Cover for a block of laser optics, 156 x 75 x 46 mm, with its corners cut off by about 6 mm. The block stands on a tilting plate, and the cover must not load or shift it. Datum: centre of that plate's top, beams leaving towards +x. Three beams pass the end at (y, z) = (-6, 37), (-6, 25) and (6, 25) mm. A fibre socket with an M4 thread, 10 mm long under a 6 mm shoulder, enters the opposite end at y -18, z 22, where the block is tapped 7.5 mm deep. The block's top is tapped M3 at x -73, y 0 and ±31, and at x 73, y ±26. Keep within x -90 and 84: an adjuster stands at one end, and at the other a moving table comes to x 90, or to 84 when it runs away into its buffer. The whole unit tilts on a ball under light springs, so weight counts. Wiped with isopropanol in a clean room. 20 a year.

At 20 a year I mill the cover from solid 6061-T6. That gives an open-bottomed box without seams, easy to wipe, and needs no tooling. Walls and top are 4 mm thick. Outside it is 165 x 84 x 49.7 mm, so it stops 7.5 mm inside the limit at the adjuster and 1.5 mm inside it at the table, of which the unit's swing and tilt take up to 0.7 mm. It weighs about 0.4 kg.

The cavity is 157 x 76 x 45.7 mm and leaves 0.5 mm round the optics. Its inside corners have an 8.5 mm radius, so that a stout cutter can reach 45.7 mm deep; the block's cut corners still clear them. Outside I take 8 mm off the corners, which leaves about 3.5 mm of wall there.

Five countersunk M3 screws go down into the block and finish flush. In a cavity just as deep as the block is high, roof and rim would touch down together, and if the rim landed first the screws would pull on the block. So the rim ends 0.3 mm above the plate, and the cover rests on the block alone; the holes' heights count from the plate, not from the rim. The slit under the rim is open to liquid, so the cloth should be damp, not wet. Each beam has a hole of its own, 7 mm across, rather than one large window that would let dust in. The fibre socket passes through a 7 mm hole and threads into the optics, not the cover. In a 4.5 mm hole its 6 mm shoulder would bear on the cover, and tightening it would pull the end wall towards the block across the 0.5 mm gap. Instead I put a turned sleeve on the socket's thread, 6 mm across, 4.5 mm long and bored 4.3 mm. It carries the shoulder on the block and leaves 5.5 mm of thread for the 7.5 mm deep tapping.

The part in CadQuery (millimetres):

```python
"""Case."""

import cadquery as cq

METRIC = {3: (0.5, 3.4, 6.2, 5.5, 2.5), 4: (0.7, 4.5, 8.2, 7, 3), 5: (0.8, 5.5, 10, 8.5, 4),
          6: (1, 6.6, 11, 10, 5), 8: (1.25, 9, 14, 13, 6)}
BED_H = 70
AXIS_Z, BEAM_PITCH = 138, 12
RAYS = [(s * BEAM_PITCH / 2, t * BEAM_PITCH / 2) for s, t in ((1, 1), (1, -1), (-1, -1))]
CASE_L, CASE_W, CASE_H, CASE_WALL, CORNER = 165, 84, 50, 4, 8
RIM_GAP = 0.3  # between plate and rim, so that the cover rests on the block alone
SPACER_T = 19
BASE_T = 8
AIM_GAP = 3
AIM_T = 7
CASE_Z = BED_H + SPACER_T + BASE_T + AIM_GAP + AIM_T
CASE_HOLES = [(-73, -31), (-73, 0), (-73, 31), (73, -26), (73, 26)]
FIBRE_PORT = (-18, 22)

pocket = (
    cq.Workplane("XY")
    .rect(CASE_L - 2 * CASE_WALL, CASE_W - 2 * CASE_WALL)
    .extrude(CASE_H - CASE_WALL)
    .edges("|Z")
    .fillet(8.5)
)

fibre_port = (
    cq.Workplane("YZ", origin=(-CASE_L / 2, 0, 0))
    .moveTo(*FIBRE_PORT)
    .circle(7 / 2)  # clears the 6 mm sleeve under the socket's shoulder
    .extrude(CASE_WALL)
)

ray_holes = (
    cq.Workplane("YZ", origin=(CASE_L / 2, 0, 0))
    .pushPoints([(-x, AXIS_Z - CASE_Z + y) for x, y in RAYS])
    .circle(7 / 2)
    .extrude(-CASE_WALL)
)

case = (
    cq.Workplane("XY", origin=(0, 0, RIM_GAP))
    .rect(CASE_L, CASE_W)
    .extrude(CASE_H - RIM_GAP)
    .edges("|Z")
    .chamfer(CORNER)
    .cut(pocket)
    .faces(">Z")
    .workplane(origin=(0, 0, CASE_H))
    .pushPoints(CASE_HOLES)
    .cskHole(METRIC[3][1], 2 * 1.12 * 3, 90)  # for ISO 10642
    .cut(fibre_port)
    .cut(ray_holes)
)

result = case
```
